The control cabinet on a rail cart needs a door over an opening of 672 x 290 mm, 100 a year, to keep out a workshop's dust. From the opening's centre, the hinge line lies 369 mm to one side and 7 mm in front of the cabinet's face, with two weld-on hinges 200 mm apart; the lock, a 19 mm barrel with flats 16 mm apart, is 310 mm to the other side, and its cam pulls against the back of the 2 mm face, 16 mm behind the door's outer surface. A hollow rubber seal 10 mm wide and 14 mm high, glued inside the door, runs round the opening 2 mm outside its edge, and should be squeezed by 1 to 2 mm; switches and their handles start 356 mm from the centre on the lock's side, and the cabinet's face ends 165 mm above and below.

The door needs stiffness to press a seal evenly between one lock and two hinges. Thin DC01 sheet with all four edges folded back gives that at little weight, and laser and press brake need no special tool for 100 a year.

The lock sets the depth: the outer surface stands 14 mm in front of the cabinet's face. With 1.5 mm sheet, 12.5 mm remains for the 14 mm seal, a squeeze of 1.5 mm. The edges are folded to 12 mm overall, so they stop 2 mm short of the face and the seal does the closing.

At 704 x 322 mm the door laps the opening by 16 mm all round. The seal then fits inside the folds with 2.5 mm to spare, and the door stays clear of the switches and inside the cabinet's outline. The folds also give the hinges an edge to be welded to. The lock's hole has two flats, with 0.3 mm play, so the barrel can't turn.

A hand that pulls the door open closes round the edges of the folds, which would be sharp as cut. The sheet's outer edges are therefore deburred and broken by 0.3 mm on both sides before it is bent.

The model, in build123d:

```python
"""Cabinet door, centred on the opening, with the lock toward +x.

Its outer surface is on z = 0, 14 mm in front of the cabinet's face; z points into the cabinet.
"""

from collections import namedtuple
from build123d import *

Block = namedtuple("Block", "length width height")
DOOR = Block(704, 322, 12)
DOOR_T = 1.5
LOCK_Y = 310
EDGE_BREAK = 0.3  # on the sheet's outer edges, before it is bent


def outline(*points):
    """A polygon through (x, y), or (x, y, radius) for a rounded corner."""
    area = sum(a[0] * b[1] - a[1] * b[0] for a, b in zip(points, points[1:] + points[:1]))
    with BuildSketch() as shape:
        Polygon(*[p[:2] for p in (points if area > 0 else points[::-1])], align=None)
        for x, y, radius in (p for p in points if len(p) == 3):
            fillet(shape.vertices().sort_by_distance((x, y, 0))[0], radius)
    return shape.sketch


def u_section(width, height, t, radius):
    """Bent sheet: a U that stands on y = 0."""
    half = width / 2
    return outline((-half, height), (-half, 0, radius + t), (half, 0, radius + t), (half, height),
                   (half - t, height), (half - t, t, radius), (t - half, t, radius), (t - half, height))


def pan(size, t, radius, edge_break=0):
    """A sheet with four edges bent up, and a relief at each corner."""
    with BuildPart() as sheet:
        for plane, width, length in ((Plane.XZ, size.length, size.width), (Plane.YZ, size.width, size.length)):
            with BuildPart():
                walls = extrude(plane * u_section(width, size.height, t, radius), length / 2 - radius - 2 * t, both=True)
                if edge_break:
                    chamfer(walls.edges().filter_by(plane) + walls.edges().filter_by(Axis((0, 0, 0), plane.z_dir)).group_by(Axis.Z)[-1], edge_break)
    return sheet.part


def lock_outline(play=0):
    """A 19 mm cam lock's barrel, with its two flats."""
    with BuildSketch() as shape:
        Circle((19 + play) / 2)
        Rectangle(30, 16 + play, mode=Mode.INTERSECT)
    return shape.sketch


with BuildPart() as door:
    add(pan(DOOR, DOOR_T, DOOR_T, EDGE_BREAK))
    extrude(Pos(LOCK_Y, 0) * lock_outline(0.3), DOOR_T, mode=Mode.SUBTRACT)

result = door.part
```
